This part mounts a 400 W motor in a robot's elbow, lets the belt be tightened, and holds four wrist leads where they enter a hollow joint. The motor's axis is the datum. The motor has a 50 mm spigot and four M5 screws on a 70 mm circle. The casting offers two ledges, 58 mm apart, with M5 threads at ±36 across and ±15 up. They lie in a pocket 96 wide, whose top edge is 31.5 mm above the datum. The ledges end 28 mm below the datum, and the pocket is open there. The joint's axis lies 61.8 mm below, and the leads' rubber bush there needs a 22 mm hole. An M4 screw comes down through the roof, 36 mm to one side, and its tip ends 23 mm above the datum. The belt pulls with about 70 N at peak. 300 arms a year use one each.

Everything here lies in one plane, so it is a flat blank: 8 mm S235, cut by laser, tapped and zinc plated. The thickness gives the motor's screws an M5 thread 8 mm long and leaves 2 mm either side of an M4 hole in the edge.

The body is 92 × 60 mm. It can slide up by 31.5 − 30 = 1.5 mm, to the pocket's top edge. Its four slots allow 2.4 mm either way, so they limit it only on the way down, where the pocket is open. The roof screw enters an M4 thread in the top edge and draws the plate up until the belt is tight, with 30 − 23 = 7 mm engaged. Then the ledge screws lock it.

A tongue 36 mm wide hangs below the ledges and carries the 22 mm hole on the joint's axis. The leads are thus held just before they enter the joint, without a separate bracket. The centre hole is 50.4 mm, an easy fit on the motor's spigot.

The model, in CadQuery:

```python
"""J4 motor plate."""

import math
import cadquery as cq

SERVO_60_SPIGOT = 50
SERVO_60_PCD = 70
SERVO_60_SCREWS = 4
SERVO_60_M = 5
HTD_5M_PITCH = 5


def pitch_radius(pitch, teeth):
    return teeth * pitch / (2 * math.pi)


def belt_span(pitch, first, second, teeth):
    """The distance between two pulleys at which a belt of so many teeth is tight."""
    r1, r2, span = pitch_radius(pitch, first), pitch_radius(pitch, second), teeth * pitch / 2
    for _ in range(8):
        slant = math.asin((r1 - r2) / span)
        span = (teeth * pitch - r1 * (math.pi + 2 * slant) - r2 * (math.pi - 2 * slant)) / (2 * math.cos(slant))
    return span


J4_TEETH, J4_BELT_TEETH = (36, 24), 55
J4_SPAN = belt_span(HTD_5M_PITCH, *J4_TEETH, J4_BELT_TEETH)
J4_PLATE_SIZE = (92, 60)
J4_PLATE_THICK = 8
TONGUE_R = 18
TONGUE_HOLE = 22
DRAW_Y = 36
DRAW_M, DRAW_DEPTH = 4, 12
SLOT_TRAVEL, J4_SLOT = 4, 5.8

# the tongue
tongue = (
    cq.Workplane("XY")
    .moveTo(-TONGUE_R, -J4_PLATE_SIZE[1] / 2)
    .lineTo(-TONGUE_R, -J4_SPAN)
    .threePointArc((0, -J4_SPAN - TONGUE_R), (TONGUE_R, -J4_SPAN))
    .lineTo(TONGUE_R, -J4_PLATE_SIZE[1] / 2)
    .close()
    .moveTo(0, -J4_SPAN)
    .circle(TONGUE_HOLE / 2)
    .extrude(J4_PLATE_THICK)
)

# The motor slides on its slots to tighten the belt.
plate = (
    cq.Workplane("XY")
    .box(*J4_PLATE_SIZE, J4_PLATE_THICK, centered=(True, True, False))
    .edges("|Z")
    .fillet(10)
    .union(tongue)
    .faces(">Z")
    .workplane(origin=(0, 0, 0))
    .hole(SERVO_60_SPIGOT + 0.4)
    .faces(">Z")
    .workplane(origin=(0, 0, 0))
    .rarray(72, 30, 2, 2)
    .slot2D(SLOT_TRAVEL + J4_SLOT, J4_SLOT, 90)
    .cutThruAll()
    .faces(">Z")
    .workplane(origin=(0, 0, 0))
    .polarArray(SERVO_60_PCD / 2, 45, 360, SERVO_60_SCREWS)
    .hole(SERVO_60_M)
)

draw_thread = (
    cq.Workplane("XZ", origin=(DRAW_Y, J4_PLATE_SIZE[1] / 2, J4_PLATE_THICK / 2))
    .circle(DRAW_M / 2)
    .extrude(DRAW_DEPTH)
)

result = plate.cut(draw_thread)
```
